Before pumping a 16-tonne jack, the user winds a screw out of its ram by hand until it meets the load. Heights are from the ram's top rim.

- Ram: rim 45.5 mm outside, 37.5 mm inside. Its Tr36 × 6 thread runs from −3.75 to −46 mm, with a 37.5 mm hollow below it to −114 mm.
- Travel: at least 50 mm, with a stop against winding right out.
- Stop ring: 2 mm spring wire, 27.4 mm inside when free. It must close to pass the thread, then open beneath it.
- A carrying bail swings over the saddle; stay below +30 mm.
- Load: 157 kN at any extension, proof 236 kN. It must not unwind under load, and the load must not skid on it.
- Greased, used outdoors. Yearly need: 50,000.

C45 is cold headed with its 43 mm saddle, then turned and threaded in one set-up and hardened to 28 HRC. The weakest loaded section, the 28.6 mm undercut below the saddle, carries 157,000/642 = 244 MPa, or 367 MPa at proof.

The thread's lead angle is 3.3°, so friction holds it. At the full 60 mm of travel about six turns still engage, at 85 MPa on the flanks.

The stop needs two groove depths. The ring sinks into the 25.5 mm groove while it passes the thread. Pulled outwards, it stands on the 27.3 mm step and cannot close.

Crossed grooves, 2.2 mm deep, grip the load. The saddle is 12 mm high.

The weak spot is the saddle's seat when wound down. It bears on a ring from 37.5 to 42.4 mm, at 510 MPa, and 765 MPa at proof, which has to be tested.

CAD program (FreeCAD, mm):

```python
"""Extension screw."""

from math import radians, tan
import FreeCAD as App
import Part
from FreeCAD import Vector

SCREW_TRAVEL = 60
SADDLE_D = 43
SADDLE_H = 12
GRIP_W = 9.525
GRIP_DEPTH = 2.2
TR_D = 36
TR_PITCH = 6
TR_ROOT = 29
TR_TIP = 2.1
TR_NUT_L = 46
NECK_L = 9
STOP_CORD = 2
STOP_STEP = 27.3
STOP_ROOT = 25.5
STOP_Z = -TR_NUT_L - SCREW_TRAVEL
RING_GROOVE = 2.15


def half_section(profile):
    """The sketch of a round piece from its (diameter, z) corners."""
    points = [Vector(d / 2, 0, z) for d, z in profile]
    return Part.Face(Part.makePolygon(points + points[:1]))


def thread_grooves(root_d, crest_d, top, turns):
    """The turns of a right-handed trapezoidal groove, down from the level at which its middle crosses +x."""
    over = (crest_d - root_d) / 2 + 0.3
    wide = TR_TIP / 2 + over * tan(radians(15))
    helix = Part.Wire(Part.makeLongHelix(TR_PITCH, TR_PITCH * turns, root_d / 2, 0))
    points = [
        Vector(root_d / 2, 0, -TR_TIP / 2),
        Vector(root_d / 2 + over, 0, -wide),
        Vector(root_d / 2 + over, 0, wide),
        Vector(root_d / 2, 0, TR_TIP / 2),
    ]
    grooves = helix.makePipeShell([Part.makePolygon(points + points[:1])], True, True)
    return grooves.translated(Vector(0, 0, top - TR_PITCH * turns))


PILOT_D, UNDERCUT_D, SCREW_END = TR_ROOT - 0.1, TR_ROOT - 0.4, STOP_Z - STOP_CORD - 3.5
SADDLE = [(SADDLE_D - 3, SADDLE_H), (SADDLE_D, SADDLE_H - 1.5), (SADDLE_D, 0.3), (SADDLE_D - 0.6, 0)]
STOP_GROOVE = [(PILOT_D, STOP_Z - STOP_CORD), (STOP_STEP, STOP_Z - STOP_CORD), (STOP_STEP, STOP_Z), (STOP_ROOT, STOP_Z), (STOP_ROOT, STOP_Z + RING_GROOVE), (PILOT_D, STOP_Z + RING_GROOVE)]
SHANK = [(PILOT_D - 2, SCREW_END), (PILOT_D, SCREW_END + 1), *STOP_GROOVE, (PILOT_D, STOP_Z + 3), (TR_D, STOP_Z + 6.5), (TR_D, -NECK_L), (UNDERCUT_D, -NECK_L), (UNDERCUT_D, 0)]

screw = half_section([(0, SCREW_END), *SHANK, *SADDLE[::-1], (0, SADDLE_H)]).revolve(Vector(0, 0, 0), Vector(0, 0, 1), 360)
screw = screw.cut(thread_grooves(TR_ROOT, TR_D, -TR_PITCH, -STOP_Z // TR_PITCH))
for axis in (Vector(0, 1, 0), Vector(1, 0, 0)):  # crossed grooves that grip the load
    start = Vector(0, 0, SADDLE_H - GRIP_DEPTH + GRIP_W / 2) - axis * SADDLE_D
    grip = Part.makeCylinder(GRIP_W / 2, 2 * SADDLE_D, start, axis)
    screw = screw.cut(grip)

result = screw
Part.show(result)
```
